Two of these lie across a pickup bed and carry a fifth-wheel hitch; we need 40,000 a year. Measured from the rail's middle, hitch tabs up to 12.7 mm thick drop in at ±127, ±260.35 and ±368.3 mm, through slots 43 mm long. A 12.7 mm pin locks each tab, running level across the rail about 13 mm below the hitch's foot. Carriage bolts with 27 mm heads and square necks up to 13.1 mm hold the rail down, one at the middle and two near each end. The brackets below can meet bolts from about 400 to 520 mm out, and take two in line if they are 24 to 50 mm apart. Each of two feet presses down with 5 kN, in a hard stop 20, or pulls up with 10. The bed, 1,220 mm wide, has crossmembers below. The rail may stand 40 mm high, in rain and salt.

The tab needs a hollow to be pinned in and the bolts need flanges, so the rail is a hat section, 150 mm wide and 26.5 mm high. It is pressed from 5 mm S355 strip and powder coated.

The walls slope at 63°. A round 15 mm hole there would leave a level opening of only 11 mm, so the pin holes are oblong and are pierced before the bends are formed.

Square holes of 14 mm stop the bolts turning, with room for the coating. They sit 58 mm off centre, which keeps the bolt heads on the flat. At each end they are 29, 43 and 46 mm apart, so any two neighbours suit one bracket where the frame's width allows.

With end bolts at 431 mm, uplift at the outer slots gives 10,000 × 62.7 / 2,970 = 211 MPa, against a yield of 355. With bolts further out, at the inner slots or under 20 kN, the bed and other bolts must help.

The model, in FreeCAD:

```python
"""Base rail."""

from math import radians, tan
import FreeCAD as App
import Part
from FreeCAD import Vector

CLEAR_D = 14.3  # 9/16 in clearance for 1/2 in hitch tabs
RAIL_L, RAIL_W, RAIL_H, RAIL_T = 1092, 150, 26.5, 5
CROWN_W, WALL_ANGLE, RAIL_BEND_R, RAIL_CORNER_R = 55, 63, 9.5, 13
TAB_PITCHES = (254, 520.7, 736.6)  # the industry-standard fifth-wheel pattern: hitch tabs 10, 20.5 or 29 in apart
TAB_X = [side * pitch / 2 for pitch in TAB_PITCHES for side in (-1, 1)]
TAB_SLOT_L, TAB_SLOT_R = 43, 2.5
CROWN_HOLE_X, CROWN_HOLE_D = (-435, 435), 12.7
SQUARE, SQUARE_R = 14, 0.8  # takes the largest neck of an ASME B18.5 1/2 in carriage bolt after coating
SQUARE_X = [0] + [side * x for x in (402, 431, 474, 520) for side in (-1, 1)]
SQUARE_Y = (-58, 58)
PIN_SLOT_W = 15  # a 1/2 in pull pin passes level through both walls
PIN_SLOT_Y, PIN_SLOT_L, PIN_SLOT_R = 32.2, 17.6, 7  # the oblong holes in the formed wall, from above (punched in the flat 25.4 long, 35 off centre); their cut faces are drawn upright
MITRE = RAIL_T / 2 * tan(radians(WALL_ANGLE / 2))  # from the middle line's corners to those of the plate's faces
SHOULDER_Y = CROWN_W / 2 - MITRE  # corners of the plate's middle line
HEEL_Y = SHOULDER_Y + (RAIL_H - RAIL_T) / tan(radians(WALL_ANGLE))


def hat_section(width):
    half = [
        (SHOULDER_Y + MITRE, RAIL_H),
        (HEEL_Y + MITRE, RAIL_T),
        (width / 2, RAIL_T),
        (width / 2, 0),
        (HEEL_Y - MITRE, 0),
        (SHOULDER_Y - MITRE, RAIL_H - RAIL_T),
    ]
    return half + [(-y, z) for y, z in reversed(half)]


def bends_at(shape, *heights):
    """Picks the shoulder and heel edges at these heights, not the rail's long outer edges."""
    edges = []
    for e in shape.Edges:
        c = e.CenterOfMass
        lengthwise = abs(c.x) < 0.01
        if lengthwise and abs(c.y) < HEEL_Y + RAIL_T and any(abs(c.z - z) < 0.01 for z in heights):
            edges.append(e)
    return edges


def rounded_slots(points, length, width, radius):
    slots = []
    for x, y in points:
        box = Part.makeBox(length, width, RAIL_H, Vector(x - length / 2, y - width / 2, 0))
        upright = [e for e in box.Edges if abs(e.CenterOfMass.z - RAIL_H / 2) < 0.01]
        slots.append(box.makeFillet(radius, upright))
    return slots


points = [Vector(-RAIL_L / 2, y, z) for y, z in hat_section(RAIL_W)]
rail = Part.Face(Part.makePolygon(points + points[:1])).extrude(Vector(RAIL_L, 0, 0))
rail = rail.makeFillet(RAIL_BEND_R + RAIL_T, bends_at(rail, 0, RAIL_H))
rail = rail.makeFillet(RAIL_BEND_R, bends_at(rail, RAIL_T, RAIL_H - RAIL_T))
corners = [
    e
    for e in rail.Edges
    if abs(e.CenterOfMass.x) > RAIL_L / 2 - 0.01 and abs(e.CenterOfMass.y) > RAIL_W / 2 - 0.01
]
rail = rail.makeFillet(RAIL_CORNER_R, corners)

squares = rounded_slots([(x, y) for x in SQUARE_X for y in SQUARE_Y], SQUARE, SQUARE, SQUARE_R)
tab_slots = rounded_slots([(x, 0) for x in TAB_X], TAB_SLOT_L, CLEAR_D, TAB_SLOT_R)
crown_holes = [Part.makeCylinder(CROWN_HOLE_D / 2, RAIL_H, Vector(x, 0, 0)) for x in CROWN_HOLE_X]
pin_slots = rounded_slots(
    [(x, side * PIN_SLOT_Y) for x in TAB_X for side in (-1, 1)], PIN_SLOT_W, PIN_SLOT_L, PIN_SLOT_R
)

result = rail.cut(squares + tab_slots + crown_holes + pin_slots)
Part.show(result)
```
